The corset of a child's walking exoskeleton opens at the front. Its edges stay 16 mm apart when the belts are closed, and clothing or skin could be caught there. This part bridges the gap at chest side.

- It lies on the outside of the corset, centred on the gap.
- Webbing runs along the front above and below it, leaving 85 mm of free height between.
- The lower webbing's buckle sits across the gap and stands 3 mm higher than the webbing.
- The shoulder straps pass over the part's upper corners, 4.8 mm off the corset.
- It must cover the gap however the corset shifts, and leave enough on one side for a seam.
- Soft to the hand, with no sharp corners; wiped after each child.
- One per machine, 40 a year.

With 85 mm between the belts, a height of 70 mm leaves 7.5 mm free above and below, so the webbing doesn't ride on it. At the buckle 4.5 mm is left.

The width is 100 mm. Over a 16 mm gap that puts 42 mm on each side: one side has ample room for a seam, and the other still overlaps when the corset shifts.

I use fabric 5 mm thick, which bridges the gap without folding into it. The shoulder straps press its upper corners in by 0.2 mm, and the fabric gives that much. Plain fabric would soak up sweat and cleaner, so it must be coated on both faces and have its cut edges sealed to be wiped clean. The corners have an 8 mm radius, so they don't curl or scratch. The piece is simply cut from sheet, and needs no holes.

CAD program (CadQuery, mm):

```python
"""Corset flap."""

import cadquery as cq

FLAP = (100, 70, 5)

result = cq.Workplane("XY").box(*FLAP, centered=(True, True, False)).edges("|Z").fillet(8)
```
